An acrylic camera dome on the front of a sewer robot needs protection from stones and falling silt, and its flange has to be held down on its seal. The dome has a 32 mm outside radius about a point 4 mm behind the housing's front face; its 78 mm flange is flush with that face, which is round about the dome, 92 mm across, and widens below to 196 mm. Six M3 threads lie evenly on an 85 mm circle about the dome, two of them level with its axis. The camera looks ahead and down, and that view must stay free. Only 40 are wanted a year.

Holding the flange and shielding the dome can be one piece, but a ring with a part-spherical hood on it is awkward to mill and far too few are needed for a mould. It is printed in PA12 powder, which is tough and doesn't rust.

The ring is 5 mm thick, from 66 to 92 mm across. It overlaps the dome's flange by almost 6 mm all round, and six 3.4 mm holes take the screws.

Above the dome stands a brow, 3.5 mm thick, with a gap of 1.5 mm so that a knock isn't passed straight to the acrylic. It begins 9 mm above the axis, which leaves the view ahead and below open and gives up most of the view upward.

Silt would pack into that gap, so two slots through the top of the brow let it wash out. Each is cut 16 x 9 mm, but the ring fills the rearmost 3 mm, which leaves an opening of 13 x 9 mm.

The part in build123d (millimetres):

```python
"""Dome guard."""

import math
from collections import namedtuple
from build123d import *

BARREL_R = 46
DOME_R = 32
DOME_FLANGE_T = 4
GUARD_PCD = 85
GUARD_RING_T = 5
BROW_Y = 9
BROW_VENTS, BROW_VENT = ((-10, 10), (10, 10)), (16, 9)  # two slots in the brow's top, as x and z; long, wide
CLEAR = {2: 2.4, 3: 3.4, 4: 4.5, 5: 5.5, 6: 6.6, 8: 9, 10: 11}
UP = (0, 0, 1)
BACK = (0, 1, 0)
Drilling = namedtuple("Drilling", "at along d depth pitch blind reamed")


def polar(r, angle, about=(0, 0)):
    return about[0] + r * math.cos(math.radians(angle)), about[1] + r * math.sin(math.radians(angle))


def ring(pcd, count, start=0):
    return [polar(pcd / 2, start + 360 * k / count) for k in range(count)]


def level(points, z):
    return [(x, y, z) for x, y in points]


def drilled(points, along, d, depth, blind=False, reamed=False):
    return [Drilling(tuple(at), tuple(along), d, depth, 0, blind, reamed) for at in points]


def core_d(hole):
    return round(hole.d - hole.pitch + 0.01, 1)


def facing(at, along, across=None):
    """A place whose z points along the given way."""
    return Location(Plane(at, x_dir=across, z_dir=along))


def broken(points):
    """The corners of a turned section; a third number chamfers that corner."""
    corners = []
    for before, point, after in zip([points[-1], *points], points, [*points[1:], points[0]]):
        for other in (before, after) if len(point) > 2 else (None,):
            share = point[2] / math.dist(point[:2], other[:2]) if other else 0
            corners.append(tuple(point[i] + (other[i] - point[i]) * share if other else point[i] for i in (0, 1)))
    return corners


def half_section(points):
    """A turned section of (radius, z) corners, to revolve about z."""
    return Face(Wire.make_polygon([(r, 0, z) for r, z in broken(points)]))


def drill(holes):
    """Cuts the holes. A blind one ends in the drill's point, three pitches past its thread."""
    tools = []
    for hole in holes:
        r, steps = hole.d / 2, [(0, 0), (hole.d / 2, 0), (hole.d / 2, hole.depth)]
        if hole.blind and hole.pitch:
            r = core_d(hole) / 2
            steps += [(r, hole.depth), (r, hole.depth + 3 * hole.pitch)]
        steps.append((0, steps[-1][1] + 0.6 * r * hole.blind))
        tools.append(Solid.revolve(half_section(steps), 360, Axis.Z).moved(facing(hole.at, hole.along)))
    for size in sorted({(h.d, h.along) for h in holes}):
        add([tool for tool, h in zip(tools, holes) if (h.d, h.along) == size], mode=Mode.SUBTRACT)


GUARD_SCREWS = ring(GUARD_PCD, 6, 0)

with BuildPart() as guard:
    with Locations((0, 0, -DOME_FLANGE_T)):
        Sphere(DOME_R + 5)
    with Locations((0, BROW_Y, 0)):
        Box(2 * BARREL_R, BARREL_R, BARREL_R, align=(Align.CENTER, Align.MIN, Align.MIN), mode=Mode.INTERSECT)
    with BuildSketch(Plane.XZ), Locations(*BROW_VENTS):
        SlotOverall(*BROW_VENT, 90)
    extrude(amount=BARREL_R, dir=BACK, mode=Mode.SUBTRACT)  # silt washes out of the brow here
    revolve(half_section([(DOME_R + 1, 0), (BARREL_R, 0), (BARREL_R, GUARD_RING_T, 0.6), (DOME_R + 1, GUARD_RING_T)]), Axis.Z)
    with Locations((0, 0, -DOME_FLANGE_T)):
        Sphere(DOME_R + 1.5, mode=Mode.SUBTRACT)
    drill(drilled(level(GUARD_SCREWS, 0), UP, CLEAR[3], GUARD_RING_T))

result = guard.part
```
